- Steadies the crankshaft of a harvester's shaker, which runs at up to 600 rpm, and lets a sensor count its speed.
- Inertia: at least 0.025 kg m².
- It sits on a steel coupling muff, 50 mm in diameter and 78 mm long. Cross pins of 8 mm pass through the muff at 15 and 68 mm from its lower end and must stay free.
- Room: a motor stool 240 mm wide inside, its roof 82 mm above the muff's lower end.
- An inductive sensor, 12 mm across with a range of 4 mm, looks down from the roof at a radius of 80 mm. It needs at least five pulses a turn.
- Dust and juice; 150 a year.

The stool's width decides the diameter: 220 mm leaves 10 mm on each side. Since inertia grows with the fourth power of the diameter, I use that room first and then take 19.05 mm S355 plate. The disc weighs 5.1 kg and has 0.0325 kg m², which stores 64 J at 600 rpm. How even that keeps the crank is to be measured.

The thickness also fits on the muff between the two pins. The bore is 50.3 mm, a slip fit for welding.

Six 20 mm holes on the 80 mm radius give six pulses a turn, or 60 a second at full speed. They are wider than the sensor's face, so it sees a clear gap, and their even spacing keeps the disc balanced. Outline, bore and holes are laser-cut in one go, so the speed marks cost no extra part.

CAD program (CadQuery, mm):

```python
"""Flywheel. The pick-up counts its holes. The disc's underside is z = 0, and lies 38 mm above the muff's lower end."""

import cadquery as cq

T19 = 19.05
PLAY = 0.3  # of the muff in the cut bore
HUB_D = 50
FLYWHEEL_D = 220
PICK_UP_R = 80

result = (
    cq.Workplane("XY")
    .circle(FLYWHEEL_D / 2)
    .circle((HUB_D + PLAY) / 2)
    .polarArray(PICK_UP_R, 30, 360, 6)
    .circle(20 / 2)
    .extrude(T19)
)
```
